A thruster pod hangs midway between two frame plates, held by one of these above and one below. Measure from the pod's axis. The part starts in a pocket in the pod, whose floor is 16 mm out, and ends in a pocket in the plate. The plate's face is at 64 mm and the part may go in to 71 mm. Both pockets will be cut to suit your section.

An M3 screw comes from the plate's side and threads into the pod. Along the pod, there is room for 3 mm from the screw's line toward the lead gland and 14 mm toward the propeller.

Thrust acts along the pod, 37 N at peak, shared by the two. Water streams the same way, so don't stand broad in it. Seawater; 320 a year; the same part must serve above and below.

Round-edged aluminium flat bar already has the section a strut wants: 15.9 mm along the flow and only 5.5 mm across it. So the part is sawn to 55 mm, drilled and anodised, with no milling.

Its ends key into the two pockets, which take thrust and twist, and a single long screw through the strut clamps the pod. The hole is 3.4 mm, drilled from both ends in a jig because it is 55 mm deep. It leaves about 1 mm of wall on each side, so a thinner bar would not do.

The hole lies 5 mm off the bar's middle, because the room is lopsided: the bar reaches 2.9 mm toward the gland and 12.9 mm toward the propeller.

Strength is no issue. Half the thrust at 48 mm gives 18.5 x 48 = 890 N mm, about 6 MPa along the bar's deep side, with the hole and the round edges taken off (a section modulus of about 143 mm3).

The model, in build123d:

```python
"""Strut. It stands along x, from its pocket in the pod. x counts from the pod's axis, and z along the pod from the tip of its nose toward the propeller."""

from build123d import *

SIDES = (-1, 1)  # below, above the pod
CLEAR = {2: 2.4, 2.5: 2.9, 3: 3.4, 4: 4.5, 5: 5.5}  # clearance holes
GAP = 128
POD_R = 18
Z_STRUT = 83
STRUT_CHORD, STRUT_T, STRUT_R, STRUT_MIDDLE = 15.875, 5.5, 2.7, 88  # round-edged flat bar
STRUT_SEAT = POD_R - 2
STRUT_SUNK = 7
STRUT_END = GAP / 2 + STRUT_SUNK


def facing(point, z_dir, x_dir=None):
    """A place at that point whose z points that way."""
    return Location(Plane(origin=tuple(point), x_dir=x_dir, z_dir=tuple(z_dir)))


STRUT_HOLES = [facing((way * STRUT_SEAT, 0, Z_STRUT), (way, 0, 0)) for way in SIDES]

with BuildPart() as strut:
    with BuildSketch(Plane((STRUT_SEAT, 0, STRUT_MIDDLE), x_dir=(0, 0, 1), z_dir=(1, 0, 0))):
        RectangleRounded(STRUT_CHORD, STRUT_T, STRUT_R)
    extrude(amount=STRUT_END - STRUT_SEAT)
    with Locations(STRUT_HOLES[1]):
        Hole(CLEAR[3] / 2)

result = strut.part
```
